- Closes the bearing room at each end of a camera's swing axis; it comes off for service.
- Datum: the boss it sits on, a flat 50 mm across and 37 mm from the middle of a 90 mm ball. The boss has a 30 mm bore and four M2.5 threads on a 42 mm circle.
- One cap holds an angle sensor on an 18 mm round board, 3.1 mm thick with its chip, which reads a magnet whose face lies 1.5 mm below the datum. The gap should be 2 to 3 mm.
- Under the other, two 1.4 mm leads bend round from the arm into the axis.
- 4 m of water outside, gas at 0.2 bar inside, and knocks against pipe walls.
- 24 a year, all alike.

The cap carries on the shape of the ball: a 2 mm rim and a dome that rises to 8 mm, 45 mm from the ball's middle. It is turned from 6061, pilot and inner room first, then the dome.

The room is 24 mm across and reaches 4 mm above the seat. With the sensor board bonded to its ceiling, the chip ends 0.9 mm above the datum, 2.4 mm from the magnet. The same room gives the leads their bend in the other cap, so one part serves both.

A spigot of 29.96 mm, 2 mm deep, centres it. An O-ring of 1.5 mm cord lies in the seat, between spigot and screws, so the screw holes stay outside the seal. The four screws have button heads, 1.4 mm high, which sit in counterbores about flush with the dome and do not catch; cap heads would stand out. The crown is 4 mm thick in the middle and 2.7 mm at the edge of the room, ample for the knocks.

CAD program (CadQuery, mm):

```python
"""Fork cap."""

import math
import cadquery as cq

CLEAR = {2.5: 2.9, 3: 3.4, 4: 4.5, 5: 5.5, 6: 6.6, 8: 9}
GROOVE = {1: (1.5, 0.75), 1.5: (2.2, 1.15), 2: (2.7, 1.5), 3: (4.2, 2.3)}  # O-ring groove by cord: width, depth
SLIP = 0.04
BALL_D = 90
BOSS_D = 50
BOSS_Z = 37
CHEEK_ROOM_D = 30
CAP_RIM, CAP_PILOT, CAP_ROOM, CAP_RING, CAP_PCD, CAP_SCREW_SEAT, CAP_COUNTERBORE = 2, 2, (24, 4), (32, 1.5), 42, 2.5, 5.5


def ring_groove(ring, plane):
    """The groove of a face O-ring, sunk into the face that plane lies on."""
    inside, cord = ring
    width, depth = GROOVE[cord]
    return (
        cq.Workplane(plane)
        .circle((inside + cord + width) / 2)
        .circle((inside + cord - width) / 2)
        .extrude(-depth)
    )


def make_fork_cap():
    r, crown, pilot = BOSS_D / 2, BALL_D / 2 - BOSS_Z, (CHEEK_ROOM_D - SLIP) / 2
    rise = crown - CAP_RIM
    dome_r = (r**2 + rise**2) / (2 * rise)
    half = math.asin(r / dome_r) / 2
    cap = (
        cq.Workplane("XZ")
        .polyline([
            (0, crown), (0, CAP_ROOM[1]), (CAP_ROOM[0] / 2, CAP_ROOM[1]), (CAP_ROOM[0] / 2, -CAP_PILOT), (pilot - 0.4, -CAP_PILOT),
            (pilot, 0.4 - CAP_PILOT), (pilot, 0), (r, 0), (r, CAP_RIM),
        ])
        .threePointArc((dome_r * math.sin(half), crown - dome_r * (1 - math.cos(half))), (0, crown))
        .close()
        .revolve(360, (0, 0, 0), (0, 1, 0))
    )
    cap = cap.cut(ring_groove(CAP_RING, cq.Plane((0, 0, 0), (1, 0, 0), (0, 0, -1))))
    return (
        cap.copyWorkplane(cq.Workplane("XY", origin=(0, 0, crown)))
        .polarArray(CAP_PCD / 2, 0, 360, 4)
        .cboreHole(CLEAR[2.5], CAP_COUNTERBORE, crown - CAP_SCREW_SEAT, crown)
    )


result = make_fork_cap()
```
